- Sits on a buoy's plastic float, clamps it down, and carries tower and deck.
- Datum: the buoy's axis; angles from +x.
- The float's top is flat to a radius of 408 mm, with drain channels from about 350 mm outward at 0, 90, 180 and 270 degrees.
- A stainless barrel, 324 mm across, rises through the middle; water must drain beside it.
- Four M16 stainless tie rods at x ±115, y ±216 mm, each in a plastic bush of 25 mm, pull down with 3 kN.
- On top: tower feet, 90 mm square, at x and y ±190 mm; a mast tube of 35 mm at (−270, −256); and eight deck beams, in pairs 25 mm either side of lines at −10 degrees and every 90 degrees on.
- A crane lifts 9 kN through the feet, which the stiff tower keeps level.
- Salt spray. 60 a year.

Feet, beams and mast are welded on, so the plate is a weldable marine aluminium, 5052, laser-cut and painted after welding.

A 660 mm disc carries the feet, all but the last 2 mm of three outer corners, and stays inside the drain channels. Only the mast stands well outside it. A 70 mm wide lobe reaches it, which saves making the whole disc over 800 mm wide. The lobe ends at 407 mm, still on the flat.

The 340 mm bore leaves 8 mm round the barrel, so water drains and the two metals stay apart. The rod holes are 25.5 mm, for the bushes that keep stainless off the aluminium.

In a lift, each foot pulls up with 2,250 N but stays level, so the plate bends between the foot's edge and the tie rod, 30 mm away. Over the foot's 90 mm width, 12 mm of plate sees 67,500 / (90 × 12² / 6) = 31 MPa, within what 5052 softened by welding can take.

The model, in CadQuery:

```python
"""Hub plate."""

import math

import cadquery as cq

TIE_X = 115
TIE_Y = 216
BUSH_D = 25
BUSH_PLAY = 0.5
HUB_D, HUB_BORE, HUB_T, HUB_LOBE_W = 660, 340, 12, 70  # it stands clear of the barrel, and water drains down between them
MAST_AT = (-270, -256)


def square_of(x, y):
    return [(a, b) for a in (-x, x) for b in (-y, y)]


TIES = square_of(TIE_X, TIE_Y)

lobe_length = 0.4 * math.hypot(*MAST_AT) + HUB_LOBE_W
lobe_angle = math.degrees(math.atan2(MAST_AT[1], MAST_AT[0]))

plate = (
    cq.Workplane("XY")
    .circle(HUB_D / 2)
    .extrude(HUB_T)
    .pushPoints([(0.8 * MAST_AT[0], 0.8 * MAST_AT[1])])
    .slot2D(lobe_length, HUB_LOBE_W, lobe_angle)
    .extrude(HUB_T)
    .pushPoints([(0, 0)])
    .circle(HUB_BORE / 2)
    .cutBlind(HUB_T)
    .pushPoints(TIES)
    .circle((BUSH_D + BUSH_PLAY) / 2)
    .cutBlind(HUB_T)
)

result = plate
```
